Operators change a 15 kg spool of welding wire on a robot by hand, with gloves on and no tools. Your part clamps the spool to its hub. Hub, spool and clamp turn together, slowly.

Zero is the spool's outer face, outward positive, in mm. The spool's bore is 50.5 to 52. The hub ends at −6 and has an internal M36×2 thread, 20 deep. Spools may be up to 3 wider than this one, and must still be held.

In the middle stands a fixed spindle with the spool brake's nut. Its washer, 24 across, lies at −10.5 to −8, and the stem ends at 8. Nothing of yours may touch them, because they don't turn.

The wire is at welding voltage while the robot works. Assume 5 N m from a hand. The place is dusty and warm, up to 45 °C. Yearly need: 400.

Hands touch this part near live wire, so it should insulate. I turn it from acetal rod, which also runs smoothly in a thread without grease. A mould would not pay at 400 a year.

The threaded stem reaches 22 mm in. It overlaps the hub by 16 mm on this spool and by 13 mm on one 3 mm wider.

A 26 mm bore goes right through and clears the fixed washer by 1 mm all round. About 3.8 mm of wall stays under the thread. A hand's 5 N m gives some 470 N of clamping, which is 470 / 350 mm² = 1.3 MPa in that wall.

The rim is 76 mm across and 6 mm thick. Inside its chamfer it bears on a ring 11 mm wide round the largest bore. The grip outside it is 56 mm across and 16 mm high, with six flutes 3 mm deep, which a gloved hand can turn.

CAD program (CadQuery, mm):

```python
"""Spool knob."""

import cadquery as cq

LEAD = 0.5
KNOB_LEAD = 1

KNOB_THREAD = 36
KNOB_REACH = 22
KNOB_RIM_D = 76
KNOB_RIM_T = 6
KNOB_GRIP_D = 56
KNOB_H = 22
KNOB_BORE = 26
KNOB_FLUTES, FLUTE_R, FLUTE_D = 6, 31, 12

thread_r, rim_r, grip_r, bore_r = KNOB_THREAD / 2, KNOB_RIM_D / 2, KNOB_GRIP_D / 2, KNOB_BORE / 2

# Half section (radius, z), with a chamfer on each free corner
outside = [
    (thread_r - KNOB_LEAD, -KNOB_REACH),
    (thread_r, -KNOB_REACH + KNOB_LEAD),
    (thread_r, 0),
    (rim_r - KNOB_LEAD, 0),
    (rim_r, KNOB_LEAD),
    (rim_r, KNOB_RIM_T - KNOB_LEAD),
    (rim_r - KNOB_LEAD, KNOB_RIM_T),
    (grip_r, KNOB_RIM_T),
    (grip_r, KNOB_H - KNOB_LEAD),
    (grip_r - KNOB_LEAD, KNOB_H),
]
bore = [
    (bore_r + LEAD, KNOB_H),
    (bore_r, KNOB_H - LEAD),
    (bore_r, -KNOB_REACH + LEAD),
    (bore_r + LEAD, -KNOB_REACH),
]

knob = cq.Workplane("XZ").polyline(outside + bore).close().revolve(360, (0, 0, 0), (0, 1, 0))

flutes = (
    cq.Workplane("XY", origin=(0, 0, KNOB_RIM_T))
    .polarArray(FLUTE_R, 0, 360, KNOB_FLUTES)
    .circle(FLUTE_D / 2)
    .extrude(KNOB_H - KNOB_RIM_T)
)

result = knob.cut(flutes)
```
